Air drives this piston 10 mm down and up to switch a magnetic gripper; 1,000 a year. Datum: middle of its underside, z up; mm.
- Cylinder bore 20, air from 2.1 to 10 bar, up to 314 N.
- With the piston at the top, the upper air hole, 1 mm wide, is centred at z 9.5 and must stay open.
- A rubber stop ring, 17 outside and 13 inside, meets the piston at z 11.
- The stem below is 7.97 in diameter. Its end is at z 5.5 and has an M3 thread. No air may pass along it.
- Carry a ring magnet, 12 x 6 x 3, with its top at z 11.6. A sensor outside the cylinder reads it. Without air, its pull on a steel washer at z 12.5 holds the piston at the top with 5 N.
- Running parts: an O-ring 16 x 2, and a split guide band, 18 inside, 19.9 outside and 2.8 wide.

The sensor has to see the ring magnet, so the piston must not be magnetic. 6061-T6 is also light, which softens the blow at each stop. The part is turned in two chuckings: skirt, grooves and socket first, then the crown.

The skirt is 19.7 in diameter and ends at z 8.5, half a millimetre below the air hole's edge. Above it the crown narrows to 17, so air can spread round it, and rises to the stop ring at z 11.

The seal groove is 16.5 in diameter and squeezes the cord by 12 %, low enough to slide at 2.1 bar. The band's groove above it is 3 wide.

The stem enters a socket 5.5 deep and stops on its floor. An M3 screw clamps it through 3.1 of metal, with its head inside the ring magnet. An O-ring 8 x 1.5 in a groove in the socket shuts the leak path past the screw. The magnet sits in a pocket 2.4 deep, which leaves it 0.6 proud as required. Glue holds it there against the washer's pull.

CAD program (CadQuery, mm):

```python
"""Piston. Origin in the middle of its underside."""

import cadquery as cq

BORE = 20  # H8
RING_GROOVE_W = 2
EDGE = 0.3  # chamfer on edges that are handled or led in
BUMPER_D = 17
BUMPER_T = 1.5
LATCH_GAP = 0.9  # from the ring magnet up to the steel washer, with the piston at the top
STEM_D = 8
PISTON_D, PISTON_H = 19.7, 11
PISTON_SKIRT = 8.5  # the upper air hole lies above it
SEAL_GROOVE_D, SEAL_GROOVE_W, SEAL_AT = 16.5, 2.5, 2.25  # squeezes the cord by 12 %
BAND_GROOVE_D, BAND_GROOVE_W, BAND_AT = 17.98, 3, 6
SOCKET_DEPTH = 5.5  # the stem's end stops on its floor
SOCKET_SEAL_D, SOCKET_SEAL_AT = 10.4, 2.2  # an O-ring 8 x 1.5 round the stem, squeezed by 19 %, shuts the way past the screw
SCREW_HOLE = 3.4
RING_MAGNET_D = 12
RING_MAGNET_T = 3
CROWN_POCKET_D, CROWN_POCKET_DEPTH = RING_MAGNET_D + 0.2, RING_MAGNET_T + LATCH_GAP - BUMPER_T


def ring(outer, inner, width):
    """A ring about z, its middle at z = 0."""
    return cq.Workplane("XY").circle(outer / 2).circle(inner / 2).extrude(width / 2, both=True)


skirt = cq.Workplane("XY").circle(PISTON_D / 2).extrude(PISTON_SKIRT).edges("%CIRCLE").chamfer(EDGE)
crown = cq.Workplane("XY").circle(BUMPER_D / 2).extrude(PISTON_H).faces(">Z").edges().chamfer(EDGE)

piston = (
    skirt.union(crown)
    .cut(ring(BORE, SEAL_GROOVE_D, SEAL_GROOVE_W).translate((0, 0, SEAL_AT)))
    .cut(ring(BORE, BAND_GROOVE_D, BAND_GROOVE_W).translate((0, 0, BAND_AT)))
)
piston = (
    piston.faces("<Z").workplane().cboreHole(SCREW_HOLE, STEM_D, SOCKET_DEPTH)
    .faces("<Z").edges(cq.selectors.RadiusNthSelector(0)).chamfer(EDGE)
)
piston = piston.cut(
    cq.Workplane("XY").cylinder(RING_GROOVE_W, SOCKET_SEAL_D / 2).translate((0, 0, SOCKET_SEAL_AT))
)
piston = (
    piston.faces(">Z").workplane().hole(CROWN_POCKET_D, CROWN_POCKET_DEPTH)
    .faces(">Z").edges(cq.selectors.RadiusNthSelector(0)).chamfer(EDGE)
)

result = piston
```
